- Ground contact at each end of a drone's two landing skids.
- It goes on the end of a 20 mm tube that lies level, with its axis 22 mm above the ground. About 100 mm of tube are free before the next joint.
- It should carry the aircraft so that no metal touches a flat floor, and cushion 500 N in a hard landing.
- It must stay on when dragged through stubble and mud, yet come off by hand force when worn.
- The tube may be fitted in any rotation.
- It meets sunlight, frost, pesticide and fertiliser.
- 2,400 a year, plus spares.

Since the tube can sit at any angle, the foot is a body of revolution. Its widest part has a radius of 22 mm, which is the axis height, so it touches the ground whichever way it is turned.

EPDM stands sun and water-based farm chemicals well. The foot is pressed in a simple mould, with a core for the bore.

Grip comes from stretch alone: the bore is 19.2 mm on a 20 mm tube and 45 mm deep. No screw or glue has to be undone when the foot wears out. Along its inner 26 mm the rubber is only 3 to 4 mm thick, so it can be worked off by hand.

The outside widens from about 25 mm at the neck to 44 mm just past the tube's end, a slope that stubble slides along. There the rubber is solid, 11 mm beyond the tube, which cushions the landing and closes the end against mud.

The part in CadQuery (millimetres):

```python
"""Foot. z = 0 at the end of the skid, which it grips."""

import cadquery as cq

SKID_Z = 22
SKID_D = 20
FOOT_L, FOOT_NECK_D, FOOT_DEPTH = 56, 26, 45

FOOT_TIP = FOOT_L - FOOT_DEPTH
FOOT_WIDEST = FOOT_TIP - 4

grip, neck = SKID_D / 2 - 0.4, FOOT_NECK_D / 2
foot = (
    cq.Workplane("XZ")
    .polyline([
        (0, 0),
        (grip, 0),
        (grip, -FOOT_DEPTH),
        (neck - 0.4, -FOOT_DEPTH),
        (neck + 0.4, -19),
        (SKID_Z - 0.6, 1),
        (SKID_Z, FOOT_WIDEST),
        (SKID_Z - 2.5, FOOT_TIP),
        (0, FOOT_TIP),
    ])
    .close()
    .revolve(360, (0, 0), (0, 1))
)

result = foot
```
